The forearm of a palletizing robot forks round the head of the lower arm. One short pin enters from each side; this is the plain one.

All distances run inward from the fork's outer face, which is machined 124 mm across:
- the fork's bore is 70 mm and ends at 35 mm;
- the lower arm's head begins at 38 mm;
- a lip seal for a 70 mm shaft lies from 38.5 to 46.5 mm, its lip facing outward;
- a tapered roller bearing, 60 mm bore and 23 wide, lies from 49.5 to 72.5 mm, and this pin pushes its inner ring home;
- a floor at 76.5 mm closes the head behind the bearing.

The bearing's preload must be adjustable in steps of sheet thickness, about 1 mm nominal. It is greased from outside with the arm assembled. The pin must come out again after years in service. Load at the bearing: up to about 100 kN for a moment. 300 a year; the fork's threads will follow the pin.

The pin is a stepped shaft with a flange, so it is turned from quenched and tempered 42CrMo4 and its seats are ground.

The load acts about 26 mm inside the fork's wall. On the 70 mm shank that gives 100,000 · 26 / 33,700 = 77 MPa, so the bearing and seal set the diameters and strength doesn't.

The 60 mm journal is 23 long. Its step pushes the inner ring, and a shim under the flange sets how far. The shank enters against the seal's lip, so it starts with a cone from 67 mm over 4 mm of length, which opens the lip without cutting it.

The flange is 120 across and 13 thick, with ten sunk M8 screws on a 98 mm circle. Two M6 threads in it jack the pin out.

Grease enters at a nipple in the middle of the flange and runs down a 10 mm bore to the inner end, behind the rollers. From there it pushes old grease out past the seal.

The part in FreeCAD (millimetres):

```python
"""Elbow pin. z runs outward from the flange's underside, which the shim holds 1 mm outside the fork's face."""

import math

import FreeCAD as App
import Part
from FreeCAD import Vector

SLIP = 0.04
CLEAR = {3: 3.4, 4: 4.5, 5: 5.5, 6: 6.6, 8: 9, 10: 11, 12: 13.5, 16: 17.5}
HEAD = {3: 5.5, 4: 7, 5: 8.5, 6: 10, 8: 13, 10: 16, 12: 18, 16: 24}


def polar(r, angle):
    return r * math.cos(math.radians(angle)), r * math.sin(math.radians(angle))


def circle_of(r, count, start=0.0):
    return [polar(r, start + 360 * k / count) for k in range(count)]


ELBOW_BEARING_BORE, ELBOW_BEARING_WIDTH = 60, 23  # 32012
ELBOW_SEAL_BORE, ELBOW_SEAL_WIDTH = 70, 8
SHIM_T = 1
SEAL_GAP = 3
SEAL_SUNK = 0.5
EYE_PAD = 3
SEAL_LEAD, SEAL_LEAD_L = 1.5, 4  # cone on the pin's shank, which opens the lip as the pin goes in
NIPPLE_D = 6
NIPPLE_THREAD = 8
GREASE_D = 5
GREASE_WELL_D = 10
ARM_HALF = 65
ARM_EYE_HALF = ARM_HALF + EYE_PAD
FORK_FACE = 106
ELBOW_FLANGE_R, ELBOW_FLANGE_T, ELBOW_SCREWS = 60, 13, circle_of(49, 10)
ELBOW_JACKS = circle_of(49, 2, -18)
HUB_NECK_R = 26
CHAMFER = 1


def spun(profile):
    """A profile of (r, z) turned about the z axis."""
    points = [Vector(r, 0, z) for r, z in profile]
    face = Part.Face(Part.makePolygon(points + points[:1]))
    return face.revolve(Vector(0, 0, 0), Vector(0, 0, 1), 360)


def hole(d, depth):
    return Part.makeCylinder(d / 2, depth, Vector(0, 0, -depth))


def drilled(d, depth):
    """A blind hole that ends in the drill's point."""
    return spun([(0, 0), (d / 2, 0), (d / 2, -depth), (0, -depth - 0.3 * d)])


def counterbored(d, depth):
    wide, sunk = HEAD[d] / 2 + 0.5, d + 0.5
    return spun([(0, 0), (wide, 0), (wide, -sunk), (CLEAR[d] / 2, -sunk), (CLEAR[d] / 2, -depth), (0, -depth)])


# The inner end of the pin: bearing seat, then the shank that the lip seal runs on.
pivot_depth = SEAL_SUNK + ELBOW_SEAL_WIDTH + SEAL_GAP + ELBOW_BEARING_WIDTH
end = -SHIM_T - (FORK_FACE - ARM_EYE_HALF) - pivot_depth
step, shank = end + ELBOW_BEARING_WIDTH, (ELBOW_SEAL_BORE - SLIP) / 2
seat = ELBOW_BEARING_BORE / 2

pin = spun([
    (0, end),
    (seat - CHAMFER, end),
    (seat, end + CHAMFER),
    (seat, step),
    (ELBOW_SEAL_BORE / 2 - SEAL_LEAD, step),
    (shank, step + SEAL_LEAD_L),
    (shank, 0),
    (ELBOW_FLANGE_R, 0),
    (ELBOW_FLANGE_R, ELBOW_FLANGE_T - CHAMFER),
    (ELBOW_FLANGE_R - CHAMFER, ELBOW_FLANGE_T),
    (0, ELBOW_FLANGE_T),
])

# Screws and jacks in the flange
screw = counterbored(8, ELBOW_FLANGE_T)
jack = hole(6, ELBOW_FLANGE_T)
for x, y in ELBOW_SCREWS:
    pin = pin.cut(screw.translated(Vector(x, y, ELBOW_FLANGE_T)))
for x, y in ELBOW_JACKS:
    pin = pin.cut(jack.translated(Vector(x, y, ELBOW_FLANGE_T)))

# Grease well from the inner end, met by the nipple's hole from the flange
well = drilled(GREASE_WELL_D, ELBOW_FLANGE_T - 10 - end)
well.Placement = App.Placement(Vector(0, 0, end), App.Rotation(Vector(1, 0, 0), 180))
pin = pin.cut(well)
for tool in (hole(NIPPLE_D, NIPPLE_THREAD), hole(GREASE_D, HUB_NECK_R)):
    pin = pin.cut(tool.translated(Vector(0, 0, ELBOW_FLANGE_T)))

result = pin.removeSplitter()
Part.show(result)
```
